The hub carries an optical encoder's glass disc and turns with a motor's shaft. Take the shaft's end face as z = 0, with z pointing away from the motor.

- Shaft: tail 7.99 mm in diameter, 7.5 long, with an M4 thread in its end. The motor's bearing begins at z = -7.5.
- Two encoder bearings, 12 × 18 × 4, with C4 clearance to allow for a press fit, at z = -6 to -2 and -0.5 to 3.5, pressed on from the motor's side.
- Glass disc: bore 12 mm, 1 thick, front face at z = 5.5. It is shifted until its tracks run true, then glued.
- A ring magnet, 12 × 18 × 1.5, is glued on the disc; sensors read its field from the circuit board.
- Circuit board from z = 9, with an 8.5 mm hole for a key.
- 3000 rpm; removable for service.
- 50,000 a year.

Steel that takes a magnet would draw off the ring magnet's field, so the hub is 303 stainless, which is barely magnetic and turns well from bar. Journal and socket are cut in one set-up, because any error between them makes the encoder wobble.

The socket is 8 mm and 6.5 deep, and bottoms on the shaft's end. A 2.5 mm web takes the M4 screw. Its head and washer, 5.2 mm high, sink into a well 5.8 deep, so they stay clear of the board, and a key reaches them through the board's hole.

The journal is 12.01 mm, a light press for the bearings, and ends at a 13.6 mm shoulder that touches only the inner ring. Then a 20 mm flange, 1.5 thick, carries the disc. The spigot in the disc's bore is 11.8 mm, which leaves 0.1 mm all round to centre the tracks. The hub ends at z = 8.3, 0.7 mm short of the board.

The model, in OpenSCAD:

```openscad
/*
Encoder hub.

The model's z = 0 is the hub's end toward the motor, 6.5 mm before the shaft's end face. The *_AT and *_END figures are places along the motor, where the shaft's end face is at 100.
*/

$fn = 96;

CLEARANCE_M4 = 4.5;
JOURNAL_GRIP = 0.01;
TAIL_END = 100;
ENCODER_BEARING = [12, 18, 4];
ENCODER_BEARING_AT = 94;
ENCODER_WAVE_GAP = 1.5;
ENCODER_BEARING_END = ENCODER_BEARING_AT + 2 * ENCODER_BEARING[2] + ENCODER_WAVE_GAP;
DISC_AT = 105.5;
DISC_BORE = 12;
DISC_PLAY = 0.2;  // room to centre the disc's tracks to 0.002, under a microscope and on the turning hub, before its glue is cured
HUB_AT = 93.5;
HUB_STEP_D = 13.6;
HUB_SEAT_D = 20;
HUB_SEAT_T = 1.5;
HUB_WEB = 2.5;
HUB_END = 108.3;

HUB_L = HUB_END - HUB_AT;
HUB_BORE = 8;
HUB_BORE_L = TAIL_END - HUB_AT;
HUB_WELL_D = 7.5;
HUB_SEAT = DISC_AT - HUB_AT;
HUB_PILOT_R = (DISC_BORE - DISC_PLAY) / 2;
HUB_JOURNAL_R = (ENCODER_BEARING[0] + JOURNAL_GRIP) / 2;
HUB_STEP = ENCODER_BEARING_END - HUB_AT;

// Half a section through the axis, as (r, z) points
HUB_BODY = [
    [HUB_JOURNAL_R - 0.3, 0],
    [HUB_JOURNAL_R, 0.3],
    [HUB_JOURNAL_R, HUB_STEP],
    [HUB_STEP_D / 2, HUB_STEP],
    [HUB_STEP_D / 2, HUB_SEAT - HUB_SEAT_T],
    [HUB_SEAT_D / 2, HUB_SEAT - HUB_SEAT_T]
];
HUB_NOSE = [
    [HUB_SEAT_D / 2, HUB_SEAT],
    [HUB_PILOT_R, HUB_SEAT],
    [HUB_PILOT_R, HUB_L - 0.3],
    [HUB_PILOT_R - 0.3, HUB_L]
];
HUB_WELL = [
    [HUB_WELL_D / 2, HUB_L],
    [HUB_WELL_D / 2, HUB_BORE_L + HUB_WEB],
    [CLEARANCE_M4 / 2, HUB_BORE_L + HUB_WEB]
];
HUB_SOCKET = [
    [CLEARANCE_M4 / 2, HUB_BORE_L],
    [HUB_BORE / 2, HUB_BORE_L],
    [HUB_BORE / 2, 0.3],
    [HUB_BORE / 2 + 0.3, 0]
];

module hub() {
    rotate_extrude()
        polygon(concat(HUB_BODY, HUB_NOSE, HUB_WELL, HUB_SOCKET));
}

hub();
```
